A gripper lever, 12 mm thick, ends at a 12 mm pivot. Hang a shoe on it that presses a rubber pad, 6 mm thick, flat against a roller with 8,400 N. Keep the pad's pressure near 2 MPa. The roller stands upright and tapers; across the pad its radius is about 138 mm.

Take the pivot as origin and measure along the roller's side. The lever's end has two round feet of 14 mm radius, centred 20 mm either way from the pivot. They are there to limit the shoe's rocking to about 6°. The pivot is a shoulder screw, with a 40 mm shoulder and an M10 thread beyond it, in a bush in the lever; it should turn with the shoe so that only the bush wears.

The shoe also carries a small valve that feels the roller through the pad. It has an M8×1 thread 8.2 mm long, and a 10 mm body that rises on the lever's side. The lever runs off over the shoe's upper end, so the valve goes at the lower one. Yearly: 360.

The pad pressure sets the face: 100 × 40.5 mm gives 8,400 / 4,050 ≈ 2.1 MPa, if the pad bears evenly. On a face that is flat across, the pad's long edges start 20.25² / (2 × 138) ≈ 1.5 mm off the round roller. Even if the rubber gives just that much, the pressure falls to nothing at these edges and reaches 1.5 × 2.1 ≈ 3.1 MPa in the middle, half as much again as asked. So the face is hollowed across to a radius of 138 + 6 = 144 mm, and the pad, bent into it, meets the roller over its whole width. The long edges stand 20.25² / (2 × 144) ≈ 1.4 mm proud of the middle, so that the floor keeps its thickness. I mill the shoe from 6061 aluminium, which cuts fast and keeps the jaw's end light.

A 12.8 mm slot takes the lever and leaves two ears of 13.85 mm. The screw presses on them with 8,400 / (2 × 13.85 × 12) ≈ 25 MPa. The width of 40.5 mm is more than the screw's shoulder, so its nut clamps the stiff ears and the screw turns with the shoe.

The slot's floor is 16 mm from the pivot, 2 mm clear of the lever's feet. The shoe can rock asin(2/20) ≈ 5.7°.

The floor is 8.2 mm thick, the length of the valve's thread. The valve's hole is 42 mm from the pivot, so its body clears the lever's foot by 3 mm. Towards both ends the sides slope down from 40 to 18 mm above the middle of the face.

The part in CadQuery (millimetres):

```python
"""Jaw shoe."""

import cadquery as cq

CONTACT_X = 42
CONTACT_D = 8
LEVER_T = 12
LINK_GAP = 0.4
LINK_PIN = 12
SHOE = (100, 40.5, 40)
SHOE_FLOOR = 8.2
SHOE_PIN_H = 24.2
PAD_T = 6
HOLLOW_R = 138 + PAD_T  # the roller's radius across the pad, and the pad on it

LEVER_SLOT = LEVER_T + 2 * LINK_GAP


def make_jaw_shoe():
    """The middle of its hollow face lies on z = 0 and the pivot at z = 24.2; x runs down the roller's side.
    It rocks on the lever's tip, and so follows the roller's taper."""
    (length, width, height), half = SHOE, SHOE[0] / 2
    side = [(-half, -2), (half, -2), (half, 18), (15, height), (-15, height), (-half, 18)]  # the hollow trims the lowest 2 mm
    hollow = cq.Workplane("YZ", origin=(0, 0, -HOLLOW_R)).circle(HOLLOW_R).extrude(length, both=True)
    slot = cq.Workplane("XY", origin=(0, 0, SHOE_FLOOR)).box(length, LEVER_SLOT, height, centered=(True, True, False))
    pin = cq.Workplane("XZ", origin=(0, 0, SHOE_PIN_H)).circle(LINK_PIN / 2).extrude(width, both=True)
    contact = cq.Workplane("XY", origin=(CONTACT_X, 0, 0)).circle(CONTACT_D / 2).extrude(SHOE_FLOOR, both=True)  # right through the hollow face
    return (
        cq.Workplane("XZ")
        .polyline(side)
        .close()
        .extrude(width / 2, both=True)
        .cut(hollow)
        .cut(slot)
        .cut(pin)
        .cut(contact)
    )


result = make_jaw_shoe()
```
